- Guides and drives one side of a robot's curved, sinking cargo door. One piece fits either side.
- Datum: the door's axis; radii from it, y outward from the robot's centre, angles from the door's middle.
- Rail groove: radius 691.75 to 695.25, floor at y 130. Its inner lip starts at y 125.5, its outer at y 120. It is 51.5 degrees long, and its ends stop the door after 23.5.
- Pinion: module 1.5, 20 teeth, 5 mm wide at y 121.75, axis at radius 675.
- Door bosses end at radius 695, y 115, at -7, 0 and 7 degrees, for 2.9 mm screws from inside. All three run parallel to the radius at 0 degrees.
- A lock bolt 8 mm wide, at y 114.5, bears under the lower end.
- At worst 57 N on one rack. No grease near food.
- 4,000 a year.

Acetal slides dry on the rail and moulds fine teeth, so guide and rack can be one piece.

The strip is 3 mm thick, from radius 692 to 695, which leaves 0.25 mm of play on each face. Its outer edge stops at y 129.3, 0.7 short of the groove's floor. Groove less travel leaves 28 degrees of length, so the strip's own ends stop the door and no separate stops are needed.

Seventy-one teeth stand on the inner face, on a pitch radius of 690. They are 5.6 mm wide and end at y 124.55, clear of the rail's inner lip. At 57 N on the tip, with 3.5 mm of lever and a root 3.5 mm thick, the stress is 57 × 3.5 / (5.6 × 3.5² / 6) = 17 MPa, which acetal bears. A backlash of 0.3 mm allows for shrinkage.

Three small pads inside seat the screw heads. The inner edge, at y 111.4, gives the bolt about 7 mm to bear on.

CAD program (CadQuery, mm):

```python
"""Runner. A curved strip with a rack on its inner face; its outer edge runs in the rail."""

import math
import cadquery as cq

MODULE = 1.5
RACK_TEETH = 920
BACKLASH = 0.3
RACK_R = MODULE * RACK_TEETH / 2
RUNNER_R, RUNNER_Y, RUNNER_ARC = (692, 695), (111.4, 129.3), 14
TEETH_Y = 121.75
RACK_W = 5.6
TAPPING_HOLE = 3.2

RUNNER_SCREW_Y, RUNNER_SCREWS = 115, (-7, 0, 7)


def rod(point, d, z0, z1):
    return cq.Workplane("YZ", origin=point).workplane(offset=z0).circle(d / 2).extrude(z1 - z0)


def runner_screws(y):
    """In the door's own coordinates: the seats of a runner's screws."""
    return [(0.8 - RUNNER_R[0] * math.cos(math.radians(a)), y, RUNNER_R[0] * math.sin(math.radians(a))) for a in RUNNER_SCREWS]


RACK_PITCH = 360 / RACK_TEETH

(inner, outer), (near, far) = RUNNER_R, RUNNER_Y
flank = math.tan(math.radians(20))
half = lambda r: math.pi * MODULE / 4 - BACKLASH / 2 + (r - RACK_R) * flank
tip, root = RACK_R - MODULE, inner + 0.2
tooth = (
    cq.Workplane("YZ", origin=(-root, TEETH_Y, 0))
    .rect(RACK_W, 2 * half(root))
    .workplane(offset=root - tip)
    .rect(RACK_W - 0.2, 2 * half(tip))
    .loft(ruled=True)
)
count = int(RUNNER_ARC / RACK_PITCH)
teeth = cq.Workplane("XY").newObject(
    [tooth.rotate((0, 0, 0), (0, 1, 0), k * RACK_PITCH).val() for k in range(-count, count + 1)]
)

runner = (
    cq.Workplane("XY")
    .polyline([(-inner, near), (-outer, near), (-outer, far), (-inner, far)])
    .close()
    .revolve(2 * RUNNER_ARC, (0, 0, 0), (0, 1, 0))
    .rotate((0, 0, 0), (0, 1, 0), -RUNNER_ARC)
    .union(teeth)
)
for p in runner_screws(RUNNER_SCREW_Y):
    runner = runner.union(rod(p, 7, -2, 0))
for p in runner_screws(RUNNER_SCREW_Y):
    runner = runner.cut(rod(p, TAPPING_HOLE, -6, 1))

result = runner
```
